At the moving end of a grapple's hydraulic cylinder, this part joins the piston rod to the tine's pin. The rod's 39.9 mm shoulder, its edge chamfered by 1 mm, stops 74 mm from the pin's centre, and an M24 x 2 stud goes on 30 mm beyond it; the rod pushes with 90.5 kN and pulls with 50 kN. The pin's bush is 48 mm outside, 40 mm long and needs grease at mid-length. The fork is 42 mm wide inside, with a floor 66 mm from the pin. A guard for the rod is carried here too, on a strap whose seat lies 54 mm to the side of the rod's axis, with two M10 screws 38 and 63 mm from the pin. Dirty outdoor work; 750 a year.

Cut from 40 mm S355 plate, the eye is as thick as its bush is long and has 1 mm free on each side in the fork. Plasma cuts the outline; then it is faced, tapped and bored.

Thrust goes from the rod's shoulder into the flat end, at about 140 MPa, so the thread only has to hold the pull. Its hole is blind and stops 7 mm short of the bush, which therefore stays backed all round. A 4 mm counterbore clears the end of the stud's thread.

The crown is 42 mm in radius, which leaves 18 mm of steel round the bush: the 50 kN pull gives 46 MPa where the grease hole cuts it. It clears the fork's floor by 24 mm.

One side rises to a flat pad at 54 mm for the strap, with both M10 holes out of the path of the thrust. A grease nipple's hole leads straight into the bush seat.

CAD program (FreeCAD, mm):

```python
"""Rod eye."""

import math

import FreeCAD as App
import Part
from FreeCAD import Vector

M8_FINE = (8, 1, 7)
M10 = (10, 1.5, 8.5)
M24_FINE = (24, 2, 22)
EYE_BUSH = 48
NIPPLE_SEAT_D = 18
EYE_R, EYE_T, EYE_FOOT_W, ROD_EYE_L = 42, 40, 56, 74
GUARD_D = 108
PAD_FROM, STRAP_SCREWS = 27, (38, 63)
STUD_RUNOUT = 4


def tapped(at, along, thread, thread_l, depth, seat=None):
    """The cutter of a tapped hole with its 118 degree point. seat: diameter of the spot face that ends at its mouth."""
    major, _, d = thread
    mouth_d, mouth_l = (seat, 20) if seat else (major, 4)
    mouth = Part.makeCylinder(mouth_d / 2, mouth_l, at - along * mouth_l, along)
    wall = Part.makeCylinder(major / 2, thread_l, at, along)
    core = Part.makeCylinder(d / 2, depth - thread_l, at + along * thread_l, along)
    point = Part.makeCone(d / 2, 0, 0.3 * d, at + along * depth, along)
    return mouth.multiFuse([wall, core, point])


EYE_NIPPLE_HOLE = tapped(Vector(0, EYE_R - 4, EYE_T / 2), Vector(0, -1, 0), M8_FINE, 9, 17, NIPPLE_SEAT_D)
ROD_EYE_HOLE = tapped(Vector(ROD_EYE_L - STUD_RUNOUT, 0, EYE_T / 2), Vector(-1, 0, 0), M24_FINE, 29, 32, 25)  # blind, so that the bush is backed all round
PAD_HOLES = [tapped(Vector(x, GUARD_D / 2, EYE_T / 2), Vector(0, -1, 0), M10, 18, 21) for x in STRAP_SCREWS]
shank = ROD_EYE_L
pad = GUARD_D / 2
holes = [EYE_NIPPLE_HOLE, ROD_EYE_HOLE, *PAD_HOLES]

crown_x = EYE_R * math.cos(math.radians(65))
crown_y = EYE_R * math.sin(math.radians(65))

crown = Part.Arc(Vector(crown_x, crown_y, 0), Vector(-EYE_R, 0, 0), Vector(crown_x, -crown_y, 0)).toShape()
sides = Part.makePolygon([
    Vector(crown_x, -crown_y, 0),
    Vector(shank, -EYE_FOOT_W / 2, 0),
    Vector(shank, pad, 0),
    Vector(PAD_FROM, pad, 0),
    Vector(crown_x, crown_y, 0),
])
eye = Part.Face(Part.Wire([crown, *sides.Edges])).extrude(Vector(0, 0, EYE_T))
eye = eye.cut(Part.makeCylinder(EYE_BUSH / 2, EYE_T))
for hole in holes:
    eye = eye.cut(hole)

result = eye.removeSplitter()
Part.show(result)
```
